Loose stator sheets must stay together from the stacking press until they are wound and varnished. Four of these pieces hold each stack, which makes 80,000 a year. The stack is 84.5 mm long and has four notches in its outside, 8 mm wide, with floors at 64.7 mm radius from its axis. The piece has to pass through a housing bore of 66.5 mm radius at one end. On the end faces, winding slots reach out to 56.3 mm radius, and the coil ends begin 4 mm beyond the stack. The winding is live at up to 400 V, and the stack is earthed.

I use a flat strip of 1 mm galvanised steel, DX51D, and bend its ends over the stack while the press still squeezes it. That needs no weld, which would short the sheets together, and no screw.

The strip is 7.9 mm wide, 0.1 less than the notch, and its outer face lies at 66.2 mm radius, inside the 66.5 mm bore. Each end folds inward to 59.2 mm, so it grips 5.5 mm of the end face yet stops 2.9 mm short of the slots. It stands only 1 mm proud of the stack, which leaves 3 mm to the coil ends. The outer bend has a 1.5 mm radius and the inner one 0.5, so the thickness stays even round the corner.

The model, in CadQuery:

```python
"""Cleat. A strip whose bent ends hold the stator's stack together."""

import cadquery as cq

SHEET_T = 0.5
SHEETS = 169
STACK_L = SHEET_T * SHEETS
CLEAT_W = 8
CLEAT_T = 1
CLEAT_R = 66.2
CLEAT_LEG = 7
CLEAT_PLAY = 0.1

inner, end = CLEAT_R - CLEAT_T, STACK_L / 2
tip = CLEAT_R - CLEAT_LEG
width = CLEAT_W - CLEAT_PLAY

# The centre of each bend, shared by its inner and outer radius
bend_r, bend_z = inner - CLEAT_T / 2, end - CLEAT_T / 2

cleat = (
    cq.Workplane("XZ")
    .workplane(offset=-width / 2)
    .moveTo(inner, -bend_z)
    .lineTo(inner, bend_z)
    .tangentArcPoint((bend_r, end), relative=False)
    .lineTo(tip, end)
    .lineTo(tip, end + CLEAT_T)
    .lineTo(bend_r, end + CLEAT_T)
    .tangentArcPoint((CLEAT_R, bend_z), relative=False)
    .lineTo(CLEAT_R, -bend_z)
    .tangentArcPoint((bend_r, -end - CLEAT_T), relative=False)
    .lineTo(tip, -end - CLEAT_T)
    .lineTo(tip, -end)
    .lineTo(bend_r, -end)
    .tangentArcPoint((inner, -bend_z), relative=False)
    .close()
    .extrude(width)
)

result = cleat
```
